Design the left jaw of a small parallel gripper. Origin: the crank's axis at wrist height, y = 0 at the finger's gripping face; x to the rear, z up. The jaw opens towards +y.

It slides on an acetal body. The deck is z = 3 to 5. Two rails, 2 mm wide, rise to z = 6.5; their facing sides at x = −13 and 3 guide the jaw. The front rail is open underneath, at z = 3. At the back a keeper's underside is at z = 7.1, from x = 9.8 to the wall at 11.5.

A link pulls at x = 0, y = 9: eye 3.2 mm, 2.3 mm thick, underside at z = 9.4, where the eye has a 0.5 mm chamfer. It pulls with up to 66 N, jaws wide open. The crank's 9 mm hub turns beside the jaw, and its disc leaves room up to z = 12.8. Wide open, the jaw passes a cap nut on the back wall: from y = 9.4 outward and z = 6.8 upward, it reaches forward to x = 5.2.

The fingertip is at x = −40.7. It carries a rubber pad, 22 × 17 × 1.5 mm, gripping with 9 N, and takes users' fingertips on two M3 inserts, 4 × 4 mm. 2,000 a year.

Gripping 29 mm ahead of the link's pull tilts the jaw, and a short slider would jam. The jaw is therefore 21 mm long at the rear rail, with 0.1 mm of play at each guiding side. The pad's seat is toed in by 1.3° to make up for the tilt that remains: 0.2 mm of play in all, and 0.27 mm more from the drafts of jaw and rails, over 21 mm.

ABS slides on the acetal body, and moulding gives the guide profile in one piece. The profile runs straight along the slide, with 0.6° of draft. In front it reaches under the rail, and behind a tongue runs under the keeper, so the jaw can't lift.

The finger is a wedge from 13 to 4 mm deep, hollow from outside with 2 mm walls. Two bosses inside hold the inserts. Their bores are 3.7 mm wide at the mouth; at 4 mm, the inserts' own diameter, the knurls would hardly bite.

The link's pin is 3 mm thick and stands on a 0.8 mm boss that sets the link's height. The eye bears above its chamfer, so the pull acts 1.4 mm above the boss: 66 × 1.4 / 2.65 = 35 MPa at a plain 3 mm foot. ABS yields at about 40 MPa, so this is the jaw's tightest spot. A sharp corner at the foot would use up the little that is left. The foot therefore has a 0.4 mm fillet; the eye's chamfer clears it, and the 3 mm section above it bears 66 × 1.0 / 2.65 = 25 MPa. The fillet's own notch factor, about 1.6, takes that to 40 MPa in the skin alone, and only at the full pull. A round recess clears the crank's hub.

CAD program (FreeCAD, mm):

```python
"""Left jaw. The finger's root lies on y = 0, and the jaw opens toward +y. It is guided by the two rails' facing sides."""

import math
import FreeCAD as App
import Part
from FreeCAD import Vector

HAND_LENGTH = 85.7
CRANK_SHUT = 109
PLATE = 3  # polycarbonate
STANDARD_WIDTH, STANDARD_TOP = 19.8, 10  # HS-422
WRIST_FORK_DEPTH = 28
CRANK_AHEAD = 45  # of the wrist axis
GRIP_H = 27
GRIP_LUG_Z, GRIP_WALL, GRIP_BACK, GRIP_DRAFT = -7, 2, 2.5, 0.6
RAIL_X = -13
REAR_RAIL_X = 3
RAIL_RISE = 1.5
KEEPER_W = 1.7
KEEPER_T = 1.5
SLIDE_PLAY = 0.1
SLIDE_ROOM = 0.3
JAW_TOP, JAW_BOTTOM, JAW_REAR, JAW_SLIDER_W, JAW_TONGUE_W = 8.6, -9.4, 4.5, 17.5, 9
JAW_RUNNER_W, JAW_RUNNER_X = 21, (-9, -3)  # the jaw is longest along the rear rail
FINGER_ROOT_X, FINGER_ROOT_W, FINGER_TIP_W = -18, 13, 4
FINGER_TOE = 1.3  # degrees inward, as far as a loaded jaw cocks on its rails
INSERT_D = 4
INSERT_PRESS = 0.3  # the bore's mouth is narrower than the insert, so that the knurls bite
INSERT_BOSS_D = 7
INSERT_SEATS = ((-20.5, 10), (-32.5, 6))
PAD_T = 1.5
CRANK_R = 10
CRANK_HUB_D = 9
LINK_L = 16.7
JAW_PIN_D, JAW_PIN_H, JAW_BOSS_D, JAW_BOSS_H = 3, 2.7, 5.5, 0.8  # the boss lifts the link over the other jaw and the keepers
JAW_PIN_FILLET = 0.4  # at the pin's foot, under the chamfer of the link's eye


def jaw_pin_y(angle):
    a = math.radians(angle)
    return CRANK_R * math.cos(a) + math.sqrt(LINK_L**2 - (CRANK_R * math.sin(a)) ** 2)


BACK_X = CRANK_AHEAD - WRIST_FORK_DEPTH - PLATE  # the gripper's mounting face
DECK_Z = GRIP_LUG_Z + STANDARD_TOP
DECK_TOP = DECK_Z + GRIP_WALL
FRONT_X = -STANDARD_WIDTH / 2 - GRIP_WALL
TIP_X = CRANK_AHEAD - HAND_LENGTH
JAW_PIN_Y = jaw_pin_y(CRANK_SHUT) - PAD_T  # from the finger's face
INSERT_Z = (JAW_TOP + JAW_BOTTOM) / 2


def back_face(z):
    """The back plate's inner face, drafted both ways from the deck's underside."""
    return BACK_X - GRIP_BACK + abs(z - DECK_Z) * math.tan(math.radians(GRIP_DRAFT))


def drafted(corners, y, length, draft):
    """A prism from y toward +y. Its corners (x, z) run from +x to +z, and its sides lean inward by the draft."""
    inset = length * math.tan(math.radians(draft))
    near = [Vector(x, y, z) for x, z in corners]
    far = []
    for i, p in enumerate(near):
        a = (p - near[i - 1]).normalize()
        b = (near[(i + 1) % len(near)] - p).normalize()
        far.append(p + Vector(0, length, 0) + (b - a) * (inset / (a.x * b.z - a.z * b.x)))
    return Part.makeLoft([Part.makePolygon(near + near[:1]), Part.makePolygon(far + far[:1])], True, True)


def upright(corners):
    """A prism over the jaw's whole height, on corners (x, y)."""
    points = [Vector(x, y, JAW_BOTTOM) for x, y in corners]
    return Part.Face(Part.makePolygon(points + points[:1])).extrude(Vector(0, 0, JAW_TOP - JAW_BOTTOM))


under, groove_top = DECK_TOP + SLIDE_PLAY, DECK_TOP + RAIL_RISE + SLIDE_ROOM
front, rear = (RAIL_X - GRIP_WALL - SLIDE_ROOM, RAIL_X + SLIDE_PLAY), (REAR_RAIL_X - SLIDE_PLAY, REAR_RAIL_X + GRIP_WALL + SLIDE_ROOM)
lip, heel, tongue_x, tongue_top = DECK_Z - SLIDE_PLAY, FRONT_X - SLIDE_ROOM, back_face(DECK_Z) - SLIDE_ROOM, JAW_TOP - KEEPER_T - SLIDE_PLAY
step_x, floor, roof, ledge = tongue_x - KEEPER_W, JAW_BOTTOM + GRIP_WALL, JAW_TOP - GRIP_WALL, lip - GRIP_WALL

# finger, channel round the front rail, slider with its groove, and tongue
jaw = drafted([(TIP_X, JAW_BOTTOM), (heel, JAW_BOTTOM), (heel, lip), (front[0], lip), (front[0], groove_top), (front[1], groove_top), (front[1], under),
               (rear[0], under), (rear[0], groove_top), (rear[1], groove_top), (rear[1], under),
               (tongue_x, under), (tongue_x, tongue_top), (step_x, tongue_top), (step_x, JAW_TOP + 1), (TIP_X, JAW_TOP + 1)],
              0, JAW_RUNNER_W, GRIP_DRAFT)

# the finger's wedge, and the slider's outline
outline = upright([(TIP_X - 1, 0), (BACK_X, 0), (BACK_X, JAW_TONGUE_W), (JAW_REAR + 0.5, JAW_TONGUE_W), (JAW_REAR, JAW_RUNNER_W), (JAW_RUNNER_X[1], JAW_RUNNER_W),
                   (JAW_RUNNER_X[0], JAW_SLIDER_W), (FINGER_ROOT_X + 0.5, JAW_SLIDER_W), (FINGER_ROOT_X, FINGER_ROOT_W), (TIP_X, FINGER_TIP_W)])
hub = Part.makeCylinder(CRANK_HUB_D / 2 + 0.5, JAW_TOP - JAW_BOTTOM + 2, Vector(0, -PAD_T, JAW_BOTTOM - 1))
jaw = jaw.common(outline.cut(hub))

# the pad's seat
seat = upright([(TIP_X, 0), (TIP_X, (TIP_X - FINGER_ROOT_X) * math.tan(math.radians(FINGER_TOE))), (FINGER_ROOT_X, 0)])
jaw = jaw.fuse(seat).removeSplitter()

# beyond the finger only the channel goes on
jaw = jaw.cut(drafted([(FINGER_ROOT_X, ledge - GRIP_H), (0, ledge - GRIP_H), (0, ledge), (FINGER_ROOT_X, ledge)],
                      FINGER_ROOT_W, JAW_SLIDER_W, -GRIP_DRAFT))

# the finger is hollow from outside
jaw = jaw.cut(drafted([(TIP_X + GRIP_WALL, floor), (heel - GRIP_WALL, floor), (heel - GRIP_WALL, ledge - 0.3), (FINGER_ROOT_X - 0.3, ledge - 0.3), (FINGER_ROOT_X - 0.3, roof), (TIP_X + GRIP_WALL, roof)],
                      GRIP_WALL, JAW_SLIDER_W, -GRIP_DRAFT))

slope = math.tan(math.radians(GRIP_DRAFT))
inward = App.Rotation(Vector(1, 0, 0), 90) * App.Rotation(Vector(0, 0, 1), 35)  # the first boss's seam is buried in the channel's corner
for x, height in INSERT_SEATS:
    mouth = App.Placement(Vector(x, height, INSERT_Z), inward)
    boss_r, bore_r = INSERT_BOSS_D / 2, (INSERT_D - INSERT_PRESS) / 2
    boss = Part.makeCone(boss_r, boss_r + (height - 1) * slope, height - 1)
    boss.Placement = mouth
    bore = Part.makeCone(bore_r, bore_r - (height - 1.5) * slope, height - 1.5)
    bore.Placement = mouth
    jaw = jaw.fuse(boss).removeSplitter().cut(bore)

pin_base = Vector(0, JAW_PIN_Y, JAW_TOP)
pin = Part.makeCylinder(JAW_BOSS_D / 2, JAW_BOSS_H, pin_base)
pin = pin.fuse(Part.makeCylinder(JAW_PIN_D / 2, JAW_BOSS_H + JAW_PIN_H, pin_base)).removeSplitter()
foot = [e for e in pin.Edges if isinstance(e.Curve, Part.Circle)
        and abs(e.Curve.Radius - JAW_PIN_D / 2) < 0.01 and abs(e.CenterOfMass.z - JAW_TOP - JAW_BOSS_H) < 0.01]
pin = pin.makeFillet(JAW_PIN_FILLET, foot)  # the pin's foot, inside the boss's edge
pin = pin.makeChamfer(0.3, [e for e in pin.Edges if e.CenterOfMass.z > JAW_TOP + JAW_BOSS_H + JAW_PIN_H - 0.01])
jaw = jaw.fuse(pin).removeSplitter()

result = jaw
Part.show(result)
```
